In a cart's differential, four small bevel gears turn on radial pins of 12 mm. One pin runs right through the cage; the other two gears need a pin each, 120 a year in all. Radii are from the cage's axis. The through pin fills the centre out to 6. A round block carries the inner end in a 12 hole, out to 18. The gear, bored 12, sits between 18.5 and 31.4. The cage wall, also bored 12, runs from 33 to 50. A 5 mm spring pin, parallel to the cage's axis at radius 42.5, must hold the part in. At peak torque the gear pushes with 8.4 kN. It turns only in bends, slowly, in oil.

The pin is held on both sides of its gear, so 8.4 kN is shared by two sections of 112 mm²: about 37 N/mm² in shear. Strength is easy; the surface matters more, since a gear rubs on it under some 54 N/mm². So it is turned from 16MnCr5, case-hardened and ground to 11.96, a running fit in the 12 mm bores.

At 42.5 long it reaches from radius 6.5 to 49. That keeps it 0.5 off the through pin and 1 below the cage's outside, so nothing sticks out as the cage spins.

The spring pin's cross hole is 5.2, drilled 6.5 from the outer end before hardening. The extra 0.2 lets the spring pin grip in the cage and pass freely here. Both ends have 1 mm chamfers for entering the block.

The model, in build123d:

```python
"""Short pin, along Z with its outer end at +Z; z = 0 is the pin's middle, at radius 27.75 from the cage's axis."""

from math import acos, sin, tan
from build123d import *

RUN = 0.04
CAGE_D = 100
CAGE_PCD = 85
CROSS_PIN_D = 12
LOCK_PIN_D = 5


def contour(points, bevel=False):
    """A face through (x, y) corners; a third number rounds that corner, or chamfers it."""
    corners, runs = [Vector(*p[:2]) for p in points], []
    for k, p in enumerate(points):
        here = corners[k]
        if len(p) == 2:
            runs.append([here])
            continue
        back, on = (corners[k - 1] - here).normalized(), (corners[(k + 1) % len(points)] - here).normalized()
        half = acos(back.dot(on)) / 2
        cut = p[2] if bevel else p[2] / tan(half)
        crown = [] if bevel else [here + (back + on).normalized() * (p[2] / sin(half) - p[2])]
        runs.append([here + back * cut, *crown, here + on * cut])
    edges = []
    for run, following in zip(runs, runs[1:] + runs[:1]):
        if len(run) > 1:
            edges.append(Edge.make_line(*run) if bevel else Edge.make_three_point_arc(*run))
        if (following[0] - run[-1]).length > 1e-6:
            edges.append(Edge.make_line(run[-1], following[0]))
    face = Face(Wire(edges))
    return face if face.normal_at().Z > 0 else -face


def section(*points, bevel=True):
    """The half section of a round piece about Z, through (diameter, z) corners; a third number is a chamfer."""
    return Plane.XZ * contour([(p[0] / 2, *p[1:]) for p in points], bevel)


def pin_blank(d, length, edge=1):
    return section((0, -length / 2), (d, -length / 2, edge), (d, length / 2, edge), (0, length / 2))


CROSS_PIN_L = CAGE_D - 2
SHORT_PIN_L, LOCK_FROM_END = (CROSS_PIN_L - CROSS_PIN_D - 1) / 2, (CROSS_PIN_L - CAGE_PCD) / 2
length = SHORT_PIN_L

with BuildPart() as pin:
    revolve(pin_blank(CROSS_PIN_D - RUN, length))
    with Locations((0, 0, length / 2 - LOCK_FROM_END)):
        Cylinder((LOCK_PIN_D + 0.2) / 2, CROSS_PIN_D, rotation=(0, 90, 0), mode=Mode.SUBTRACT)

result = pin.part
```
